- Joins the removable head of a sheet-steel console to the column below it, on the outer side wall. Two per console, 400 a year.
- Both walls are 2 mm steel in one plane and meet edge to edge at a level seam.
- On this side the head is fixed from outside by one M4 screw, 10 mm above the seam and 126 mm behind the console's front.
- The wall is flat from 50 to 215 mm behind the front; beyond that it curves.
- The column side is permanent, while the head must come off for wiring. No loose nut can be reached inside.
- It also keeps the two walls flush when someone leans on the head.

Because the walls butt, something behind them has to bridge the seam. A flat 2 mm DC01 strip does it, laser cut with no bends, and welds readily to the column's inner face.

It is 110 mm long, centred on the screw, so it stays on the flat part of the wall. Of its 48 mm height, 26 lie below the seam for the weld and 22 stand above as a tongue. The head drops over the tongue, which holds the wall flush along the whole 110 mm and not just at the screw.

A single 5.4 mm hole takes a self-clinching M4 nut, since nobody can hold a loose one there. It sits 12 mm from the top edge. The corners are rounded to 3 mm.

The model, in build123d:

```python
"""Lap strip. The origin is on the screw's axis, on the face that lies against the walls; x points out of the console and z up. The seam is at z = -10, and the console's front is 126 away along y."""

from functools import cache
from math import acos, sin, tan
from build123d import *

CLINCH_HOLE = 5.4
SHEET = 2


def outline(*points):
    """A face from corners (x, y) or (x, y, radius)."""
    corners, runs = [Vector(p[0], p[1]) for p in points], []
    for k, (p, here) in enumerate(zip(points, corners)):
        if len(p) < 3 or not p[2]:
            runs.append((here, None, here))
            continue
        back, on = (corners[k - 1] - here).normalized(), (corners[(k + 1) % len(points)] - here).normalized()
        half = acos(back.dot(on)) / 2
        crown = here + (back + on).normalized() * p[2] * (1 / sin(half) - 1)
        runs.append((here + back * p[2] / tan(half), crown, here + on * p[2] / tan(half)))
    edges = []
    for (start, crown, end), (following, _, _) in zip(runs, runs[1:] + runs[:1]):
        if crown is not None:
            edges.append(Edge.make_three_point_arc(start, crown, end))
        if (following - end).length > 1e-6:
            edges.append(Edge.make_line(end, following))
    face = Face(Wire(edges))
    return face if face.normal_at().Z > 0 else -face


def rect(x0, x1, y0, y1, r=0):
    return outline((x0, y0, r), (x1, y0, r), (x1, y1, r), (x0, y1, r))


ALONG = {"x": Plane.YZ, "y": Plane.XZ, "z": Plane.XY}


def pad(axis, start, end, *faces, mode=Mode.ADD):
    """Extrudes sketches along an axis. They are drawn in (y, z) for x, in (x, z) for y and in (x, y) for z."""
    way = Vector(*[float(axis == a) for a in "xyz"])
    extrude([Pos(way * start) * (ALONG[axis] * face) for face in faces], end - start, dir=way, mode=mode)


def holes(frames, d, depth, sink=0, bore=None, pilot=None):
    """Holes down the z of each frame. sink: the countersink's diameter; bore: a counterbore and pilot: a tap drill, each as (diameter, depth)."""
    mouth = [(sink + 2, 1), (d, (d - sink) / 2)] if sink else [(bore[0], 0), (bore[0], -bore[1]), (d, -bore[1])] if bore else [(d, 0)]
    end = [(pilot[0], -depth), (pilot[0], -pilot[1]), (0, -pilot[1] - 0.3 * pilot[0])] if pilot else [(0, -depth)]
    section = outline(*[(across / 2, z) for across, z in [(0, mouth[0][1]), *mouth, (d, -depth), *end]])
    drill = Solid.revolve(Plane.XZ * section, 360, Axis.Z)
    add([frame * drill for frame in frames], mode=Mode.SUBTRACT)


def on(face, level, spots):
    """Frames at spots on the face that looks along "+z", "-y" and so on, with their z out of it."""
    axis = face[1]
    out = Vector(*[float(axis == a) for a in "xyz"])
    return [Plane(out * level + ALONG[axis].from_local_coords(spot), x_dir=ALONG[axis].x_dir, z_dir=out * int(face[0] + "1")).location for spot in spots]


@cache
def make_lap_strip():
    with BuildPart() as strip:
        pad("x", -SHEET, 0, rect(-55, 55, -36, 12, 3))
        holes(on("+x", 0, [(0, 0)]), CLINCH_HOLE, SHEET)
    return strip.part


result = make_lap_strip()
```
